- Needed: 1,000,000 a year of the iron that a breaker's coil pulls in on a short circuit.
- Datum: underside of the striker's collar at rest; up positive.
- The part slides in a plastic tube of 5.3 mm bore at the top, wider below. The tube's end wall, at 8.5 mm, stops it at rest.
- Below, a plastic striker must be fixed in its axis: collar 3.8 mm wide and 0.8 mm thick, with a stub above it 1.5 mm thick and 2 mm long.
- Above, a metal pin of 1.5 mm, knurled at its lower end, must be fixed in the same axis, at least 4.5 mm deep.
- It is drawn down 3.2 mm towards a fixed iron pole, on which the collar lands. The iron faces must not touch, or the core could stick.

The core should fill its tube with iron yet slide freely. At 5.1 mm diameter it has 0.1 mm per side at the narrow end.

The lower face has a recess 3.9 mm wide and 0.6 mm deep. The 0.8 mm collar therefore stands out by 0.2 mm and lands first. That gap stops leftover magnetism from holding the core down, and it needs no separate spacer. With 8.3 mm of length the core just reaches the stop.

A single hole of 1.46 mm runs right through and takes the striker's stub from below and the pin from above, both as press fits. One hole puts both exactly in line. It is long enough for 2 mm of stub, nearly 5 mm of pin and a space between them.

The shape has no undercuts, so it is cold-headed and pierced from soft C10C wire, then zinc-plated.

CAD program (build123d, mm):

```python
"""Moving core, recess downward. Z = 0 is its lower face, 0.2 mm above the brief's datum."""

from build123d import *

PLAY = 0.1
CORE_PRESS = 0.04
PLUNGER_D = 5.1
RESIDUAL_GAP = 0.2
PLUNGER_L = 8.3
STRIKER_HEAD = (3.8, 0.8)
PULL_D = 1.5


def outline(corners):
    """A face through corners (x, y) or (x, y, radius)."""
    with BuildSketch() as sketch:
        Polygon(*[corner[:2] for corner in corners], align=None)
        for x, y, *radius in corners:
            if radius:
                fillet(sketch.vertices().sort_by_distance((x, y, 0))[0], *radius)
    return sketch.face()


def plunger_section():
    hole, seat, depth = (PULL_D - CORE_PRESS) / 2, (STRIKER_HEAD[0] + PLAY) / 2, STRIKER_HEAD[1] - RESIDUAL_GAP
    return [(hole, depth), (seat, depth), (seat, 0), (PLUNGER_D / 2, 0), (PLUNGER_D / 2, PLUNGER_L), (hole, PLUNGER_L)]


profile = plunger_section()

with BuildPart() as piece:
    with BuildSketch(Plane.XZ):
        add(outline(profile))
    revolve()

result = piece.part
```
